- Bottom of a washable rack for 70 test tubes, which slides into a machine by hand.
- Datum: centre of the sliding face, z up, y towards the rear.
- Tubes: 18 mm in diameter, 150 long, 5 x 14 at 20.4 mm pitch, all standing at one height; about 30 N when full. A nozzle passes at z = 183 and must clear their rims by 5 mm.
- Track: flat strips under everything beyond x = ±41; guides at x = ±51, 11 mm high; a stop at y = 157, 8 mm high. On the way in the rack climbs a 2 mm step.
- The upper half of the rack joins at z = 31, with an outline of 109 x 318 and 5 mm corner radii. A perforated shelf, 103 x 312, lies at the same height and needs support at its ends.
- An RFID disc, 25 x 3, faces down at (0, 75).
- Solvent spills must run out.
- Two per machine: 2,000 a year.

The rack is wider than its track, so the base has a narrower keel below a full-width floor. The keel is 17 mm high, which lifts the 109 mm body clear of the 11 mm guides. It is 101 mm wide and leaves about 0.7 mm a side.

All tubes stand on one floor at z = 19.5. Their rims reach 169.5, so the nozzle clears them by 13.5 mm. With 30 N spread over a 96 mm span, the 2.5 mm floor sags about 0.7 mm.

I mould it in PP, which bears splashes of solvent. The keel is hollow, with walls of 2.0 to 2.4 mm. Both long sides are open above the floor for 286 mm, so that spills can run off. But in a full rack the middle of the floor lies 0.7 mm below these edges and by the edges alone would keep back some 10 mL. So six 5 mm holes drain it between the tubes, at x = ±10.2 and y = 0 and ±102; they open into the hollow keel, clear of the tag and the track's strips. The sag at the two holes at y = 0 is about 95% of that in the middle, so they lie some 0.04 mm above the lowest line and leave no more than a film. Four short ribs carry the shelf's ends. A shallow rim under the floor centres the tag. The keel's rear lower edge is cut back 12 mm long and 3 mm high, to ride up the step.

The part in CadQuery (millimetres):

```python
"""Rack base."""

import cadquery as cq

WALL, DRAFT = 2.5, 0.7
RACK_W = 109
RACK_L = 318
KEEL_W = 101
KEEL_L = 314
KEEL_H = 17
SEAM_Z = 31
WINDOW_L = 286
TAG_D = 25
TAG_Y = 75
RAMP = (12, 3)
TUBE_PITCH = 20.4
DRAIN_D = 5


def pad(w, h, r, z0, z1, taper=DRAFT):
    """A drafted prism that narrows from z0 to z1."""
    way = 1 if z1 > z0 else -1
    outline = cq.Sketch().rect(w, h)
    if r:
        outline = outline.vertices().fillet(r)
    plane = cq.Plane(origin=(0, 0, z0), xDir=(1, 0, 0), normal=(0, 0, way))
    return cq.Workplane(plane).placeSketch(outline).extrude(abs(z1 - z0), taper=taper)


floor, rear = KEEL_H + WALL, KEEL_L / 2

ramp = (
    cq.Workplane("YZ")
    .workplane(offset=-RACK_W)
    .polyline([(rear - RAMP[0], 0), (rear, 0), (rear, RAMP[1])])
    .close()
    .extrude(2 * RACK_W)
)

# between the tubes, for spills that the loaded floor's sag would hold
drains = (
    cq.Workplane("XY", origin=(0, 0, KEEL_H))
    .rarray(TUBE_PITCH, 5 * TUBE_PITCH, 2, 3)
    .circle(DRAIN_D / 2)
    .extrude(WALL, taper=DRAFT)
)

# a rim for the tag
rim = (
    cq.Workplane("XY", origin=(0, TAG_Y, KEEL_H - 2))
    .circle((TAG_D + 3.4) / 2)
    .circle((TAG_D + 0.4) / 2)
    .extrude(2)
)

# they carry the shelf
ribs = (
    cq.Workplane("XY", origin=(0, 0, floor))
    .rarray(60, KEEL_L - 20, 2, 2)
    .rect(2, 8)
    .extrude(SEAM_Z - floor, taper=DRAFT)
)

result = (
    pad(RACK_W, RACK_L, 5, SEAM_Z, KEEL_H)
    .union(pad(KEEL_W, KEEL_L, 4, KEEL_H, 0))
    .cut(pad(RACK_W - 2 * WALL, RACK_L - 2 * WALL, 5 - WALL, SEAM_Z, floor))
    .cut(pad(RACK_W + 10, WINDOW_L, 0, SEAM_Z, floor, taper=3))
    .cut(pad(KEEL_W - 4.4, KEEL_L - 4.4, 1.8, 0, KEEL_H))
    .cut(ramp)
    .cut(drains)
    .union(rim)
    .union(ribs)
)
```
